Closes one cylinder of an air actuator at up to 10.3 bar, stops its piston and slows it first; 10,000 a year. Distances run outward from the stop face. The steel tube, 19.05 mm inside and 20.64 mm outside, ends at 4.9 mm and will be rolled 0.5 mm inward at 2.2 mm to hold the cap. The piston lands on a 12.5 mm boss, 0.5 mm high; its 6.35 mm spear reaches 9.9 mm in, through a floating rubber seal 10.3 mm across and 2.4 mm thick, which needs 0.4 mm of play a side and 0.5 mm along. Air comes through a No. 10-32 fitting with a 2.5 mm bore, from the side. Trapped air leaves past an adjusting needle 12.5 mm long, with a 4.7 mm head carrying a 3 x 1 mm O-ring, No. 4-48 thread and a point tapering from 1.6 to 0.7 mm, set from the outer end; it must not come out. Screwdrivers for nearby screws limit the cap to 24 mm across.

The cap is turned from 6061, then drilled, tapped and anodised. I choose the T4 temper because two features are formed cold: a thin skirt rolled onto the tube's end, and a 0.8 mm lug staked over the needle.

It is 22.2 mm across and 24.6 mm long. The shank is 19.02 mm, with a round groove for the rolled tube. The floating seal's groove is 11.1 mm across and 2.9 mm wide, which gives the play asked for.

The needle lies 7.3 mm off the axis, opposite the port. One 1.5 mm drill through the port then crosses the central pocket and reaches the needle's chamber. The needle seats on the edge of a 1.2 mm bleed hole.

When the piston starts back, its boss covers the mouth. A slot 4 mm wide and 0.8 mm deep across the stop face leads air out under the boss on both sides, 6.4 mm² in all against the fitting's 4.9 mm².

The part in FreeCAD (millimetres):

```python
"""End cap."""

import math

import FreeCAD as App
import Part
from FreeCAD import Vector

INCH = 25.4
UNF_4_D, UNF_4_DRILL = 2.85, 2.35  # No. 4-48 UNF
UNF_10_D, UNF_10_DRILL = 4.83, 4.05  # No. 10-32 UNF
LEAD_IN = 0.3  # chamfer of bores and of what goes into them
THREAD_MOUTH = 0.25  # chamfer of tapped holes
BORE = 3 / 4 * INCH
CAP_END_X, CAP_L, CAP_D, CAP_CHAMFER = 70.8, 24.6, 22.2, 1
CAP_X = CAP_END_X - CAP_L
SHANK_D, SHANK_L = BORE - 0.03, 4.9  # anaerobic sealant fills the play
ROLL_AT, ROLL_W, ROLL_DEPTH = 2.2, 1.6, 0.5  # the groove that the roller sinks in the tube
SHANK_GROOVE_W = 2  # takes the tube's wall under it
SKIRT_FROM, BAND_TO = ROLL_AT + ROLL_W / 2, 6.4
BEAD_W, BEAD_D, BAND_D = 1.2, 21.9, 21.5  # the skirt is turned at the bead's diameter, and rolled shut on the tube's end
POCKET_D, POCKET_DEPTH, MOUTH_D = 7.5, 17.3, 8.5
CUSHION_GROOVE_D, CUSHION_GROOVE_AT, CUSHION_GROOVE_W = 11.1, 1.7, 2.9  # the seal floats in it, 0.4 a side and 0.5 along
FEED_L, FEED_W, FEED_DEPTH = 17, 4, 0.8  # slot that leads air under the piston's boss to its whole face, 6.4 mm2
PORT_X = 60.5
PORT_AT = PORT_X - CAP_X
PORT_FACE, PORT_FACE_D, PORT_THREAD_L = 10.4, 8, 5.3  # No. 10-32 UNF port on a spot face
NEEDLE_OFFSET, NEEDLE_BORE_D = 7.3, 4.8
NEEDLE_DRILL_D, NEEDLE_REAM_DEPTH = 4.6, 5.5  # the needle's head stays off this step when its cone seats
NEEDLE_BORE_DEPTH, NEEDLE_TAP_DEPTH, NEEDLE_SEAT_DEPTH = 6.05, 10.3, 12.8
BLEED_D, BLEED_L = 1.2, 2.5  # its edge is the needle's seat
AIRWAY_D = 1.5  # from the chamber to the bleed hole, and from the needle across to the pocket
CROSS_OFFSET = 1  # the cross hole lies inboard of the port's axis, clear of the needle's thread
AIRWAY_L = CAP_L - NEEDLE_SEAT_DEPTH - BLEED_L
STAKE_W, STAKE_REACH, STAKE_T = 3, 0.5, 0.8  # lug that keeps the needle captive: it bears 400 N
DENT_AT, DENT_L, DENT_DEPTH = 0.8, 0.6, 0.45  # the staking punch's mark, from the edge of the needle's bore
TUBE_D = 20.64  # 13/16 in
NEEDLE_CHAMFER = 0.15
ORIGIN, X, Z = Vector(0, 0, 0), Vector(1, 0, 0), Vector(0, 0, 1)


def half_section(*corners):
    """The half section of a round piece about z. A corner is (diameter, z), or (diameter, z, chamfer)."""
    points = []
    for i, (d, z, *size) in enumerate(corners):
        corner = Vector(d / 2, 0, z)
        if size:
            for near in (corners[i - 1], corners[(i + 1) % len(corners)]):
                way = Vector(near[0] / 2, 0, near[1]) - corner
                way.normalize()
                points.append(corner + way * size[0])
        else:
            points.append(corner)
    return Part.Face(Part.makePolygon(points + points[:1]))


def tapped_hole(d, drill, length, drilled):
    """A chamfered thread at its major diameter and the core hole beyond it, from z = 0 down."""
    core = Part.makeCylinder(drill / 2, drilled, Vector(0, 0, -drilled))
    thread = Part.makeCylinder(d / 2, length, Vector(0, 0, -length))
    mouth = Part.makeCone(d / 2, d / 2 + THREAD_MOUTH, THREAD_MOUTH, Vector(0, 0, -THREAD_MOUTH))
    return core.fuse(thread).fuse(mouth).removeSplitter()


def roll_arc(d, at, width):
    """Three points of a rolled groove in a wall of diameter d."""
    return Vector(d / 2, 0, at - width / 2), Vector(d / 2 - ROLL_DEPTH, 0, at), Vector(d / 2, 0, at + width / 2)


def feed_slot():
    """The feed slot, from z = 0 up."""
    x, r = (FEED_L - FEED_W) / 2, FEED_W / 2
    outline = Part.Wire([
        Part.LineSegment(Vector(-x, -r, 0), Vector(x, -r, 0)).toShape(),
        Part.Arc(Vector(x, -r, 0), Vector(x + r, 0, 0), Vector(x, r, 0)).toShape(),
        Part.LineSegment(Vector(x, r, 0), Vector(-x, r, 0)).toShape(),
        Part.Arc(Vector(-x, r, 0), Vector(-x - r, 0, 0), Vector(-x, -r, 0)).toShape(),
    ])
    return Part.Face(outline).extrude(Vector(0, 0, FEED_DEPTH))


def needle_hole(d, depth):
    """A hole on the needle's axis, from the cap's end down."""
    return Part.makeCylinder(d / 2, depth, Vector(-NEEDLE_OFFSET, 0, CAP_L - depth))


def cap_body():
    """The end cap without its rolled skirt and staked lug."""
    groove_to = CUSHION_GROOVE_AT + CUSHION_GROOVE_W
    cap = half_section(
        (MOUTH_D, 0, LEAD_IN), (SHANK_D, 0, LEAD_IN), (SHANK_D, SHANK_L), (BAND_D, SHANK_L), (BAND_D, BAND_TO),
        (CAP_D, BAND_TO), (CAP_D, CAP_L, CAP_CHAMFER), (0, CAP_L), (0, POCKET_DEPTH), (POCKET_D, POCKET_DEPTH),
        (POCKET_D, groove_to), (CUSHION_GROOVE_D, groove_to), (CUSHION_GROOVE_D, CUSHION_GROOVE_AT),
        (MOUTH_D, CUSHION_GROOVE_AT)).revolve(ORIGIN, Z, 360)
    # Groove that the tube is rolled into
    start, middle, end = roll_arc(BORE, ROLL_AT, SHANK_GROOVE_W)
    groove = Part.Face(Part.Wire([
        Part.Arc(start, middle, end).toShape(),
        Part.LineSegment(end, start).toShape(),
    ])).revolve(ORIGIN, Z, 360)
    # Port, and the cross hole that runs on from it to the needle
    spot_face = Part.makeCylinder(PORT_FACE_D / 2, CAP_D / 2, Vector(PORT_FACE, 0, PORT_AT), X)
    port = tapped_hole(UNF_10_D, UNF_10_DRILL, PORT_THREAD_L, PORT_FACE)
    port.Placement = App.Placement(Vector(PORT_FACE, 0, PORT_AT), App.Rotation(Vector(0, 1, 0), 90))
    cross_hole = Part.makeCylinder(
        AIRWAY_D / 2, PORT_FACE + NEEDLE_OFFSET, Vector(-NEEDLE_OFFSET, 0, PORT_AT - CROSS_OFFSET), X)
    # Needle: seal bore, thread, chamber, and the bleed hole whose edge is its seat
    sink = NEEDLE_CHAMFER / math.tan(math.radians(60 / 2))
    countersink = Part.makeCone(
        NEEDLE_BORE_D / 2, NEEDLE_BORE_D / 2 + NEEDLE_CHAMFER, sink, Vector(-NEEDLE_OFFSET, 0, CAP_L - sink))
    airway = Part.makeCylinder(AIRWAY_D / 2, AIRWAY_L, Vector(-NEEDLE_OFFSET, 0, 0))
    for tool in (
        groove,
        feed_slot(),
        spot_face,
        port,
        cross_hole,
        needle_hole(NEEDLE_BORE_D, NEEDLE_REAM_DEPTH),
        countersink,
        needle_hole(NEEDLE_DRILL_D, NEEDLE_BORE_DEPTH),
        needle_hole(UNF_4_D, NEEDLE_TAP_DEPTH),
        needle_hole(UNF_4_DRILL, NEEDLE_SEAT_DEPTH),
        needle_hole(BLEED_D, CAP_L),
        airway,
    ):
        cap = cap.cut(tool)
    return cap.removeSplitter()


body = cap_body()
mouth = -NEEDLE_OFFSET + NEEDLE_BORE_D / 2

# Skirt: the roller leaves a shallow band and pushes up a bead at the rim
rim, band = Vector(BAND_D / 2, 0, SKIRT_FROM), Vector(BAND_D / 2, 0, SKIRT_FROM + BEAD_W)
outline = Part.makePolygon([
    rim, Vector(TUBE_D / 2, 0, SKIRT_FROM), Vector(TUBE_D / 2, 0, SHANK_L), Vector(BAND_D / 2, 0, SHANK_L), band])
bead = Part.Arc(band, Vector(BEAD_D / 2, 0, SKIRT_FROM + BEAD_W / 2), rim).toShape()
skirt = Part.Face(Part.Wire(outline.Edges + [bead])).revolve(ORIGIN, Z, 360)
cap = body.fuse(skirt).removeSplitter()

# Stake over the needle's head
stake = Part.makeBox(
    2 * STAKE_REACH, STAKE_W, STAKE_T, Vector(mouth - STAKE_REACH, -STAKE_W / 2, CAP_L - STAKE_T))
dent = Part.makeBox(
    DENT_L, STAKE_W, DENT_DEPTH, Vector(mouth + DENT_AT - DENT_L / 2, -STAKE_W / 2, CAP_L - DENT_DEPTH))
cap = cap.fuse(stake).removeSplitter().cut(dent).removeSplitter()

result = cap
Part.show(result)
```
